Lower half of a toy robot's battery box, 30,000 a year. Datum: middle of its underside; x left, y back, z up, mm.
- Three LR6 cells, up to 14.5×50.5, lie along x.
- Contact plates, 0.3 thick (back x, middle y): 24.1 wide (-37.7,7.5), (19.4,-7.5); 9.2 wide (-37.7,-14.9), (19.4,14.9). A 1.3 wire runs from the right front one to (28,-20), clear of the cells.
- Robot's base below: 6.4 square sockets at (-33.5,8.2), (36.5,8.2), (-13.5,-11.8), (16.5,-11.8). Pressed on by hand.
- Lids above: 80×49.6 outside, skirts 1.1 thick to z 15.1, ceiling z 18.5. One hangs by windows in its right end, 6.4 wide, y ±12, z 16.4–17.9.
- Switch board: underside z 8.8, x 22–37.3. Screws 2.2, heads 4.2, from below at (25.3,-7.8), (32,17).
- Plug 7 x 5, key 2 x 1.1 on top, enters from the left at y -13.1, z 4.2. Its socket hangs under the switch board, 8.8 wide, back at x 30.5.
- Hand on the lids: 50 N.

Cells, board and studs all need seats in one piece, which points to an ABS moulding. The floor is 1.5 mm and the side walls 2.2 mm. Above z 14.8 the wall steps in to a lip inside the lids' skirts. The lip ends 0.1 mm under their ceiling, so a hand's push goes down through the walls.

A 1.4 mm partition parts the cells from the switch board. Low ribs keep the cells apart, and hooked posts 7 mm high hold the contact plates against their walls. The minus wire is pressed past beads into a channel 1.4 mm wide along the front wall, with a taller guard at its upright end.

The four studs are 6.48 mm square at the root, 0.08 mm tight in the sockets. They taper by 1.5 degrees, so they grip only near the root and can go in together. They are cored to keep their walls thin. Two bosses carry the switch board and hide the screw heads. Stops behind the power socket take the push of the plug.

The left stud's root reaches 0.37 mm past the flat of the underside, over its rounded edge. If it ended level with the underside, it would leave an undercut up to 0.16 mm high, which a mould that opens along z can't release. So the studs run 0.5 mm up into the floor.

A toy with replaceable cells needs polarity marks, and here the middle cell lies the other way round from its neighbours. Each bay has a cell's outline with +, - and 1.5 V, sunk 0.3 mm into the floor, which leaves 1.2 mm under it: minus on the right for the front and rear cells, on the left for the middle one.

The model, in FreeCAD:

```python
"""Battery case."""

import FreeCAD as App
import Part
from FreeCAD import Vector
import math

DRAFT = 0.5
SLOPE = math.tan(math.radians(DRAFT))
EDGE_R, INSIDE_R, CORNER_R, LEAD_IN = 0.5, 0.4, 0.8, 0.3  # CORNER_R: where walls meet inside, half their thickness
SIDES = (1, -1)
GRIP = 6.4
STUD = GRIP + 0.08  # 0.08 over the base's sockets, whose ribs and walls give
STUD_DRAFT = 1.5  # studs that go in four at a time grip only near their root, so that a child can press them home
STUD_CORE = 4
CLEAR_D = 2.4
COUNTERBORE_D = 4.8
HEAD_BOSS_D = 6.8
WALL = 1.5
THIN_WALL = 1.2
PLUG_W = 7
BOX_X = 40
BOX_Y = 24.8
BOX_ON_BASE = (-1.5, -3.2)
BOX_SEAM_Z = 14.8
BOX_R = 0.8
BOX_WALL, SKIRT_T, LIP_Z = 2.2, 1.1, 18.4
ROOM_X, ROOM_Y = BOX_X - BOX_WALL, BOX_Y - BOX_WALL
PARTITION_X = (19.4, 20.8)
BOX_STUDS, BOX_STUD_H = [(-35, 5), (35, 5), (-15, -15), (15, -15)], 3.6  # on the base's grid
CELL_PITCH = 14.9
BAY_X0 = -ROOM_X + (LIP_Z - WALL) * SLOPE  # the end wall's foot
CONTACT_T = 0.3
CONTACT_W = 9.2
CONTACT_POST = 1.1
CONTACT_POST_H = 7
MARK_L, MARK_W, MARK_LINE, MARK_DEPTH, MARK_SIGN_X = 34, 8, 0.6, 0.3, 11  # polarity marks in the floor of the bays
MARK_VOLTS = [  # 1.5 V, one outline for each character
    [(-4.3, -1.9), (-3.7, -1.9), (-3.7, 1.9), (-4.3, 1.9), (-5.1, 1.2), (-5.1, 0.5), (-4.3, 1.1)],
    [(-3.2, -1.9), (-2.6, -1.9), (-2.6, -1.3), (-3.2, -1.3)],
    [(-2, -1.9), (0.2, -1.9), (0.2, 0.3), (-1.4, 0.3), (-1.4, 1.3), (0.2, 1.3), (0.2, 1.9), (-2, 1.9), (-2, -0.3), (-0.4, -0.3), (-0.4, -1.3), (-2, -1.3)],
    [(2.7, -1.9), (3.3, -1.9), (4.6, 1.9), (3.95, 1.9), (3, -0.9), (2.05, 1.9), (1.4, 1.9)],
]
PEG_YS, PEG_W, PEG_Z = (-12, 12), 6, (16.5, 17.7)
CHANNEL_W, CHANNEL_T, CHANNEL_H, GUARD_L, GUARD_H = 1.4, 1, 2, 2.6, 9.5  # the minus wire's channel, and its upright end
CHANNEL_Y = -ROOM_Y + (LIP_Z - WALL) * SLOPE + CHANNEL_W / 2
BEAD_XS, BEAD_D, BEAD_GRIP = (-25, -5, 15), 1, 0.3
BOX_SCREWS = [(25.3, -7.8), (32, 17)]
SWITCH_BOARD_Z = 8.8
PORT_Y = -13.1
PORT_X = 30.5
PORT_W, PORT_TOP_Z, NOTCH_W, NOTCH_TOP_Z = PLUG_W + 0.7, 7.1, 4.4, 8.2  # the port, and the notch for the plug's key


def rect(x0, x1, y0, y1, z, height, taper=0):
    """A block that stands on height z; with a taper it narrows towards its far end, and may hang down (height < 0)."""
    if not taper:
        return Part.makeBox(x1 - x0, y1 - y0, height, Vector(x0, y0, z))
    inset = abs(height) * math.tan(math.radians(taper))
    wires = []
    for d, level in ((0, z), (inset, z + height)):
        corners = [(x0 + d, y0 + d), (x1 - d, y0 + d), (x1 - d, y1 - d), (x0 + d, y1 - d), (x0 + d, y0 + d)]
        wires.append(Part.makePolygon([Vector(x, y, level) for x, y in corners]))
    return Part.makeLoft(wires, True, True)


def pad(x, y, wide, long, z, height, taper=0):
    return rect(x - wide / 2, x + wide / 2, y - long / 2, y + long / 2, z, height, taper)


def rounded_pad(wide, long, z, height, r):
    """A drafted block with rounded corners around the z axis, made of two halves."""
    wires = []
    for d, level in ((0, z), (abs(height) * SLOPE, z + height)):
        x, y, q = wide / 2 - d, long / 2 - d, r - d
        k = q * (1 - math.sqrt(0.5))
        wires.append(Part.Wire([
            Part.makeLine(Vector(0, -y, level), Vector(x - q, -y, level)),
            Part.Arc(Vector(x - q, -y, level), Vector(x - k, -y + k, level), Vector(x, -y + q, level)).toShape(),
            Part.makeLine(Vector(x, -y + q, level), Vector(x, y - q, level)),
            Part.Arc(Vector(x, y - q, level), Vector(x - k, y - k, level), Vector(x - q, y, level)).toShape(),
            Part.makeLine(Vector(x - q, y, level), Vector(0, y, level)),
            Part.makeLine(Vector(0, y, level), Vector(0, -y, level)),
        ]))
    half = Part.makeLoft(wires, True, True)
    return half.fuse(half.mirror(Vector(0, 0, 0), Vector(1, 0, 0))).removeSplitter()


def disc(x, y, d, z, height):
    """A drafted round post."""
    return Part.makeCone(d / 2, d / 2 - height * SLOPE, height, Vector(x, y, z))


def stud_core(height):
    core = rounded_pad(STUD_CORE, STUD_CORE, -height, height, 1)
    return core.makeFillet(CORNER_R, [e for e in core.Edges if e.CenterOfMass.z > -0.01])


def stud(height, lean):
    """Its root runs on into the floor by EDGE_R, so that no undercut is left where it passes the case's rounded edge."""
    root = STUD + 2 * EDGE_R * math.tan(math.radians(lean))
    part = pad(0, 0, root, root, EDGE_R, -(EDGE_R + height), lean)
    return part.makeChamfer(LEAD_IN, [e for e in part.Edges if e.CenterOfMass.z < -height + 0.01])


def contact_seats():
    """Where each plate stands, as (x of its wall, the way it faces, y of its middle, its width): two bridges, then the plus and the minus end."""
    bridge = CONTACT_W + CELL_PITCH
    return [(BAY_X0, 1, CELL_PITCH / 2, bridge), (PARTITION_X[0], -1, -CELL_PITCH / 2, bridge), (PARTITION_X[0], -1, CELL_PITCH, CONTACT_W), (BAY_X0, 1, -CELL_PITCH, CONTACT_W)]


def contact_hook(wall, way, y, side):
    """A hooked post at the end of a plate; the draft rounds its inner corner more and more towards the top."""
    slot, post = CONTACT_T, CONTACT_POST
    wires = []
    for d, z in ((0, WALL), (CONTACT_POST_H * SLOPE, WALL + CONTACT_POST_H)):
        u0, u1, u2 = -0.5 + d, slot + d, slot + post - d
        v0, v1, v2 = -0.7 + d, 0.1 + d, 0.1 + post - d
        r = 0.005 + d
        k = r * (1 - math.sqrt(0.5))
        arm = [(u2, v2), (u0, v2), (u0, v1), (u1 - r, v1)]
        corner = [(u1 - r, v1), (u1 - k, v1 - k), (u1, v1 - r)]
        foot = [(u1, v1 - r), (u1, v0), (u2, v0), (u2, v2)]
        arm, corner, foot = [[Vector(wall + way * u, y + side * v, z) for u, v in points] for points in (arm, corner, foot)]
        wires.append(Part.Wire(Part.makePolygon(arm).Edges + [Part.Arc(*corner).toShape()] + Part.makePolygon(foot).Edges))
    return Part.makeLoft(wires, True, True)


def polarity_mark(y, way):
    """A cell's outline with +, - and 1.5 V on the floor of the bay at y; its plus pole points to +x (way 1) or -x (-1)."""
    x, z = (BAY_X0 + PARTITION_X[0]) / 2, WALL - MARK_DEPTH
    mark = pad(x, y, MARK_L, MARK_W, z, MARK_DEPTH)
    mark = mark.cut(pad(x, y, MARK_L - 2 * MARK_LINE, MARK_W - 2 * MARK_LINE, z, MARK_DEPTH))
    signs = [pad(x + way * (MARK_L / 2 + 0.5), y, 1.6, 3, z, MARK_DEPTH)]  # the plus pole
    for u in (-MARK_SIGN_X, MARK_SIGN_X):
        signs.append(pad(x + u, y, 3, MARK_LINE, z, MARK_DEPTH))
    signs.append(pad(x + way * MARK_SIGN_X, y, MARK_LINE, 3, z, MARK_DEPTH))  # makes the plus
    for points in MARK_VOLTS:
        outline = Part.makePolygon([Vector(x + u, y + v, z) for u, v in [*points, points[0]]])
        signs.append(Part.Face(outline).extrude(Vector(0, 0, MARK_DEPTH)))
    return mark.fuse(signs).removeSplitter()


def case_room():
    room = pad(0, 0, 2 * ROOM_X, 2 * ROOM_Y, LIP_Z, -(LIP_Z - WALL), DRAFT)
    # the contact plates stand at the foot of the first wall
    edges = [e for e in room.Edges if e.CenterOfMass.z < LIP_Z - 1 and e.CenterOfMass.x > -1]
    return room.makeFillet(INSIDE_R, edges)


def make_battery_case():
    lip_x, lip_y = BOX_X - SKIRT_T - 0.15, BOX_Y - SKIRT_T - 0.15
    case = rounded_pad(2 * BOX_X, 2 * BOX_Y, BOX_SEAM_Z, -BOX_SEAM_Z, BOX_R)
    case = case.makeFillet(EDGE_R, [e for e in case.Edges if e.CenterOfMass.z < 0.01])
    case = case.fuse(rounded_pad(2 * lip_x, 2 * lip_y, BOX_SEAM_Z, LIP_Z - BOX_SEAM_Z, EDGE_R)).removeSplitter()
    case = case.cut(case_room())
    added, removed = [], []
    for y in PEG_YS:  # the lid's end hangs on two pegs
        added.append(rect(-BOX_X + 0.1, -lip_x + 0.3, y - PEG_W / 2, y + PEG_W / 2, PEG_Z[0], PEG_Z[1] - PEG_Z[0]))
    # Cell bays: the partition leaves a slit for the minus wire, low ribs part the cells, hooked posts hold the plates
    added.append(rect(PARTITION_X[0], PARTITION_X[1], -ROOM_Y + 1.9, ROOM_Y + 0.5, WALL, BOX_SEAM_Z - WALL - 0.3, DRAFT))
    for side in SIDES:
        added.append(rect(BAY_X0 + 8, PARTITION_X[0] - 8, side * CELL_PITCH / 2 - 0.55, side * CELL_PITCH / 2 + 0.55, WALL, 3.5, DRAFT))
    for wall, way, middle, width in contact_seats():
        for side in SIDES:
            added.append(contact_hook(wall, way, middle + side * width / 2, side))
    for y, way in ((-CELL_PITCH, 1), (0, -1), (CELL_PITCH, 1)):  # the middle cell lies the other way round
        removed.append(polarity_mark(y, way))
    # The minus wire is pressed past beads into a channel down the corner and along the floor, where no cell reaches it
    y = CHANNEL_Y + CHANNEL_W / 2
    added.append(rect(BAY_X0 - 0.5, PARTITION_X[0] + 0.5, y, y + CHANNEL_T, WALL, CHANNEL_H))
    added.append(rect(BAY_X0 - 0.5, BAY_X0 + GUARD_L, y - 0.05, y + CHANNEL_T + 0.1, WALL, GUARD_H, DRAFT))
    for x, high in ((BAY_X0 + GUARD_L - 0.6, GUARD_H), *((x, CHANNEL_H) for x in BEAD_XS)):
        added.append(disc(x, y + BEAD_D / 2 - BEAD_GRIP, BEAD_D, WALL, high))
    for side in SIDES:  # stops behind the socket take the plug's push off its legs
        added.append(pad(PORT_X - 1.6, PORT_Y + side * (PLUG_W / 2 + 0.25), 2.8, THIN_WALL, WALL, 4.5, DRAFT))
    for x, y in BOX_SCREWS:
        added.append(disc(x, y, HEAD_BOSS_D + 0.2, WALL, SWITCH_BOARD_Z - WALL))
        removed.append(disc(x, y, COUNTERBORE_D + 0.1, 0, SWITCH_BOARD_Z - 2))
        removed.append(Part.makeCylinder(CLEAR_D / 2, SWITCH_BOARD_Z, Vector(x, y, 0)))
    for wide, top in ((PORT_W, PORT_TOP_Z), (NOTCH_W, NOTCH_TOP_Z)):
        removed.append(rect(ROOM_X - 0.4, BOX_X, PORT_Y - wide / 2, PORT_Y + wide / 2, WALL, top - WALL))
    box_stud, core = stud(BOX_STUD_H, STUD_DRAFT), stud_core(BOX_STUD_H)
    for x, y in BOX_STUDS:
        place = Vector(x - BOX_ON_BASE[0], y - BOX_ON_BASE[1], 0)
        added.append(box_stud.translated(place))
        removed.append(core.translated(place))
    case = case.multiFuse(added).removeSplitter()
    return case.cut(removed).removeSplitter()


result = make_battery_case()
Part.show(result)
```
